Design the working plate of a horizontal vibration table, 20 a year. It slides ±32 mm along y on 0.04 mm of oil over granite 914.4 mm square. Datum: slab centre, plate underside.

- Top: 3/8-16 steel inserts (9/16-12 outside), 9 x 9 at 101.6 mm and two more at x = ±57, y = -261, for 1,500 kg up to 40 mm off centre.
- Drive: 53 kN at the edge y = 590.6, 444.5 mm wide, through four 38.1 mm bores 115.5 mm apart, 42 mm in.
- Guides: carriages at y = ±89 and ±325, each on two M12 screws at x = ±57. Those at y = -325 and 89 take 207 bar oil at x = -19.
- Stone openings: 160 x 364 mm at y = ±207.
- Supplies: G1/4 unions at y = -457.2, 207 bar for guides, 7 bar for the film.
- Limit switch: 10 mm roller, tip at x = -452.7, y = -375, z = 12; it opens after 2 mm and must trip 27 mm from centre.

Limit: 148 kg. Lengthwise resonance: above 2,000 Hz for the plate alone.

Mass decides the material. In 50.8 mm aluminium tooling plate, 0.93 m² weighs 0.93 x 0.0508 x 2,680 = 127 kg; 63 mm would weigh 157 kg, over the limit. At 5,100 m/s, a 1.048 m length resonates near 5,100/(2 x 1.048) = 2,430 Hz. The end tapers to the 444.5 mm drive edge, which saves mass.

Four closed ring grooves underneath, 200 x 320 mm, feed the film. Each has its own restrictor, so the ring under an off-centre load gains pressure instead of losing it to the others. They stay 52 mm from the stone's openings.

Gun-drilled 8 mm galleries run 18 mm above the underside, about 6 mm below the insert holes. The film's cross galleries pass between insert rows. Carriage screws sit in 16 mm deep recesses, below the working face. The insert threads are cut in 13.1 mm (33/64 in) holes, 23 mm deep: the 12.2 mm of a plain 9/16-12 thread is 0.9 mm too small for the inserts' raised root, and they would bind.

A 5 mm deep notch in the left edge has ramps that trip the switch 27 mm from centre.

The plate is roughed, stress-relieved and finished on a portal mill, then lapped underneath for the thin film.

CAD program (build123d, mm):

```python
"""Slip plate."""

from build123d import *

PLATE_W, PLATE_L, PLATE_T, PLATE_CHAMFER = 914.4, 1047.8, 50.8, 1
NOSE_W, SHOULDER_Y = 444.5, 480
DRIVE_D, DRIVE_PITCH, DRIVE_COUNT, DRIVE_EDGE = 38.1, 115.5, 4, 42
GRID, GRID_COUNT, EXTRA_INSERT_Y = 101.6, 9, -261
INSERT = (14.29, 2.117)
INSERT_TAP = 18
INSERT_MOUTH = 17
INSERT_CORE = 13.1  # the thread is cut in a 33/64 in hole, for the insert's raised root
PORT, PORT_X, PORT_Z, PORT_TAP = (13.16, 1.337), 19, 18, 15  # G1/4 to ISO 1179, sealed on the face
GALLERY_D, FEED_D, OIL_HOLE_D = 8, 5, 6
BRANCH_Y, BRANCH_Z, RISER_H, STOPPER, STOPPER_TAP = 127, 36, 40, (8, 1), 11  # the film's cross galleries
GROOVE_W, GROOVE_DEPTH, GROOVE_RING, GROOVE_R, GROOVE_PITCH = 6, 1, (200, 320), 30, (470, 430)
CAM_FLAT, CAM_RAMP, CAM_DEPTH, CAM_H, CAM_R = 48, 9, 5, 24, 6  # trips 27 from the middle, just past the shaker's 25.4
SLING_DROP, SLING_TAP = 16, 15
CARRIAGE_Y, CARRIAGE_SCREW_X, CARRIAGE_SEAT = 325, 57, (25, 16)  # screws at 65 N m, on washers
STROKE = 64
HOUSING_L = 120
RESTRICTOR_TAP = 15
BUFFER_T = 10
CARRIAGE_T = 32
BAR_Y = 17
TRIP_Y = -375
LABEL_PINS, LABEL_PIN_D, LABEL_PIN_DEPTH = 59, 2.5, 7
PLATE_LABEL_X = -380
COARSE = {4: 0.7, 5: 0.8, 6: 1, 8: 1.25, 10: 1.5, 12: 1.75, 20: 2.5, 24: 3}
M = {d: (d, pitch) for d, pitch in COARSE.items()}
CLEAR = {4: 4.5, 5: 5.5, 6: 6.6, 8: 9, 10: 11, 12: 13.5}
UNDER = (Align.CENTER, Align.CENTER, Align.MAX)
EDGE = PLATE_W / 2
NOSE_Y = PLATE_L - EDGE
CARRIAGE_PITCH = HOUSING_L + STROKE + 2 * BUFFER_T + CARRIAGE_T
BEARING_Y = CARRIAGE_Y - CARRIAGE_PITCH / 2
STRAP_Y = [BAR_Y + side * (DRIVE_COUNT - 1) * DRIVE_PITCH / 2 for side in (-1, 1)]


def row(pitch, count=2):
    return [(k - (count - 1) / 2) * pitch for k in range(count)]


def mirrored(half):
    return half + [(-x, y) for x, y in reversed(half)]


INSERTS = [(x, y) for y in row(GRID, GRID_COUNT) for x in row(GRID, GRID_COUNT)] + [(x, EXTRA_INSERT_Y) for x in row(2 * CARRIAGE_SCREW_X)]
CARRIAGE_SCREWS = [(x, y + middle) for middle in row(2 * BEARING_Y) for y in row(CARRIAGE_PITCH) for x in row(2 * CARRIAGE_SCREW_X)]
FEEDS = [(-PORT_X, middle - CARRIAGE_PITCH / 2) for middle in row(2 * BEARING_Y)]
RISERS = [(PORT_X, y) for y in row(2 * BRANCH_Y)]
FILM_FEEDS = [(x, y) for x in row(GROOVE_PITCH[0] - GROOVE_RING[0]) for y in row(2 * BRANCH_Y)]
GALLERIES = [(x, EDGE + y + GALLERY_D) for x, y in (FEEDS[-1], RISERS[-1])]  # place and length: one for the bearings, one for the film
BRANCH_L = EDGE + FILM_FEEDS[-1][0] + GALLERY_D
PLATE_OUTLINE = mirrored([(EDGE, -EDGE), (EDGE, SHOULDER_Y), (NOSE_W / 2, NOSE_Y)])
CAM_OUTLINE = [(-EDGE + depth, TRIP_Y + y) for y, depth in mirrored([(-CAM_FLAT / 2 - 2 * CAM_RAMP, -CAM_DEPTH), (-CAM_FLAT / 2, CAM_DEPTH)])]


def facing(at, way):
    """A place on a face, its z pointing out of it."""
    return Location(at, {"-Y": (90, 0, 0), "+Y": (-90, 0, 0), "+X": (0, 90, 0), "-X": (0, -90, 0), "-Z": (180, 0, 0)}[way])


def both_sides(x, y, z):
    return [facing((-x, y, z), "-X"), facing((x, y, z), "+X")]


def tap_drill(size, depth):
    """Diameter and depth of the drilled hole under a thread."""
    d, pitch = size
    return round(d - pitch + 0.01, 1), round(depth + 2.5 * pitch)


def tapped_hole(size, depth):
    core, core_depth = tap_drill(size, depth)
    Cylinder(size[0] / 2, depth, align=UNDER, mode=Mode.SUBTRACT)
    Cylinder(core / 2, core_depth, align=UNDER, mode=Mode.SUBTRACT)


with BuildPart() as plate:
    with BuildSketch():
        Polygon(*PLATE_OUTLINE, align=None)
    extrude(amount=PLATE_T)
    chamfer(plate.edges().group_by(Axis.Z)[-1], PLATE_CHAMFER)
    with Locations(*[(x, NOSE_Y - DRIVE_EDGE) for x in row(DRIVE_PITCH, DRIVE_COUNT)]):
        Hole(DRIVE_D / 2)
    with Locations(*[(x, y, PLATE_T) for x, y in INSERTS]):
        Hole(INSERT_CORE / 2, tap_drill(INSERT, INSERT_TAP)[1])
        CounterSinkHole(INSERT[0] / 2, INSERT_MOUTH / 2, INSERT_TAP, 90)
    with Locations(*[(x, y, PLATE_T) for x, y in CARRIAGE_SCREWS]):
        CounterBoreHole(CLEAR[12] / 2, CARRIAGE_SEAT[0] / 2, CARRIAGE_SEAT[1])
    with Locations(*[facing(at, "-Z") for at in FEEDS]):
        Hole(FEED_D / 2, PORT_Z)
    with Locations(*[facing((EDGE, y, BRANCH_Z), "+X") for _, y in RISERS]):
        tapped_hole(STOPPER, STOPPER_TAP)
        Hole(OIL_HOLE_D / 2, BRANCH_L)
    for places, z, size, depth in [(RISERS, 0, STOPPER, STOPPER_TAP), (FILM_FEEDS, GROOVE_DEPTH, M[8], RESTRICTOR_TAP)]:
        with Locations(*[facing(at, "-Z") for at in places]):
            tapped_hole(size, z + depth)
            Hole(tap_drill(size, depth)[0] / 2, RISER_H)
    for x, length in GALLERIES:
        with Locations(facing((x, -EDGE, PORT_Z), "-Y")):
            tapped_hole(PORT, PORT_TAP)
            Hole(GALLERY_D / 2, length)
    with BuildSketch():
        with GridLocations(*GROOVE_PITCH, 2, 2):
            for more, mode in [(GROOVE_W, Mode.ADD), (-GROOVE_W, Mode.SUBTRACT)]:
                RectangleRounded(GROOVE_RING[0] + more, GROOVE_RING[1] + more, GROOVE_R + more / 2, mode=mode)
    extrude(amount=GROOVE_DEPTH, mode=Mode.SUBTRACT)
    with BuildSketch() as cam:  # its ramps press the over-travel switch
        Polygon(*CAM_OUTLINE, align=None)
        fillet(cam.vertices().group_by(Axis.X)[-1], CAM_R)
    extrude(amount=CAM_H, mode=Mode.SUBTRACT)
    with Locations(*[place for y in STRAP_Y for place in both_sides(EDGE, y, PLATE_T - SLING_DROP)]):  # for lifting eyes
        tapped_hole(M[8], SLING_TAP)
    with Locations(*[facing((PLATE_LABEL_X + x, -EDGE, PLATE_T / 2), "-Y") for x in row(LABEL_PINS)]):
        Hole(LABEL_PIN_D / 2, LABEL_PIN_DEPTH)

result = plate.part
```
